On each crank of a reducer, a set of rollers in a cage runs round an eccentric, right beside a tapered bearing. Something must stop the cage from wandering into that bearing.

Requirements, measured from the eccentric's end face and the crank's axis:
- It slips over a 15.016 mm journal.
- The eccentric is 24 mm across and offset 1.3 mm. The cage round it reaches from 14 to 16 mm radius about the eccentric's own centre, and rubs lightly.
- The tapered bearing's inner ring, 26 mm across its face, clamps the part against the eccentric with up to about 4 kN. That ring should start 1 to 1.5 mm from the eccentric.
- The part turns with the crank, at 600 rpm, inside a fixed 35 mm bore.
- Grease lubrication.
- 120,000 pieces a year.

The bearing's inner ring ends at 13 mm radius, but on the offset side the cage runs from 15.3 to 17.3 mm. Without a wider face the cage would have nothing to run against there. A plain flat washer gives it one.

I make it 32 mm across. That overlaps the cage by 0.7 mm at its farthest point, covers it fully on the other side, and leaves 1.5 mm to the fixed bore. The 15.2 mm bore slips over the journal.

The thickness is 1.25 mm, inside the given range. The clamped ring is narrowest where the eccentric reaches least, yet it has about 240 mm² in all, so 4 kN presses with some 17 MPa on average.

The cage rubs on the face, so it must be hard and smooth: stamped from hard spring steel strip, then ground. Both sides are alike, so it can go on either way.

The part in CadQuery (millimetres):

```python
"""Thrust washer."""

import cadquery as cq

WASHER = (15.2, 32, 1.25)


def flat_ring(bore, outside, thickness):
    return cq.Workplane("XY").circle(outside / 2).circle(bore / 2).extrude(thickness)


result = flat_ring(*WASHER)
```
